Between an air cylinder's rod and the plastic piston of a sauce pump, 200 a year, a link is needed that pushes with up to 1,870 N and pulls with up to 1,680 N over a 300 mm stroke, without forcing the piston sideways. Measured upwards from the top of the rod's locknut, the rod's M16 × 1.5 thread stands out 19 mm, and the piston has a T-slot, open to one side, whose roof is at 111 mm: a chamber 32 mm wide and 7.2 high over a lip 8 thick with an 18 mm throat. The link follows the piston into a barrel of 58 mm bore, and product that leaks past the piston, at 5 to 50 °C, must drip outside the 38 mm collar which protects the rod below.

The piston should follow its barrel and not the rod, so the link ends in a button that pushes and pulls but doesn't guide. It is turned from 316L, as leaked product runs over it.

The button is 30 mm across and 7 mm thick, on a 16 mm neck. In the T-slot that gives 1 mm of float to each side and 0.2 mm of end play. The neck is the weakest section: 1,870 N / 201 mm² = 9 N/mm². It is 11 mm long, 3 mm more than the piston's lip, so the piston slides on freely.

Below the neck is a flange 44 mm across and 3 mm thick. Drips leave its edge 3 mm outside the collar, and it still has 7 mm all round in the barrel.

The shank is 26 mm across. Its thread is 26 mm deep, so the 19 mm of rod doesn't reach the bottom before the locknut is tight. Flats 24 mm apart at the lower end take a spanner to hold it against that nut.

CAD program (CadQuery, mm):

```python
"""Rod adapter. Its button pushes and pulls the piston without guiding it; its flange sheds drips clear of the tray's collar."""

import cadquery as cq

PITCH = 1.5
TAP_DRILL = 14.5
TAP_ROOM = 4  # pitches of drilled hole under a blind thread
ROD_THREAD = 16
ADAPTER_D, ADAPTER_L, ADAPTER_TAP = 26, 111, 26
ADAPTER_FLANGE, ADAPTER_FLANGE_T, ADAPTER_FLATS, ADAPTER_FLATS_L = 44, 3, 24, 12
BUTTON_D, BUTTON_T, BUTTON_NECK, BUTTON_NECK_L = 30, 7, 16, 11  # the adapter's end

shoulder = ADAPTER_L - BUTTON_T - BUTTON_NECK_L
flange_z = shoulder - ADAPTER_FLANGE_T

adapter = (
    cq.Workplane("XY")
    .circle(ADAPTER_D / 2)
    .extrude(flange_z)
    .faces(">Z")
    .workplane()
    .circle(ADAPTER_FLANGE / 2)
    .extrude(ADAPTER_FLANGE_T)
    .faces(">Z")
    .workplane()
    .circle(BUTTON_NECK / 2)
    .extrude(BUTTON_NECK_L)
    .faces(">Z")
    .workplane()
    .circle(BUTTON_D / 2)
    .extrude(BUTTON_T)
)

# The round under the flange, then the rims of the ends and the flange
adapter = (
    adapter.edges("%CIRCLE")
    .filter(lambda e: abs(e.radius() - ADAPTER_D / 2) < 0.001 and abs(e.Center().z - flange_z) < 0.001)
    .fillet(3)
)
adapter = adapter.faces("<Z or >Z").edges().chamfer(0.5)
adapter = (
    adapter.edges("%CIRCLE")
    .filter(lambda e: abs(e.radius() - ADAPTER_FLANGE / 2) < 0.001)
    .chamfer(0.5)
)

# ISO 15552 rod thread M16 x 1.5
thread = cq.Workplane("XY").circle(ROD_THREAD / 2).extrude(ADAPTER_TAP)
drill = cq.Workplane("XY").circle(TAP_DRILL / 2).extrude(ADAPTER_TAP + TAP_ROOM * PITCH)
adapter = adapter.cut(thread).cut(drill)

flat_y = (ADAPTER_FLATS / 2 + ADAPTER_D) / 2
spanner_flats = (
    cq.Workplane("XY")
    .pushPoints([(0, -flat_y), (0, flat_y)])
    .rect(ADAPTER_D, ADAPTER_D - ADAPTER_FLATS / 2)
    .extrude(ADAPTER_FLATS_L)
)

result = adapter.cut(spanner_flats)
```
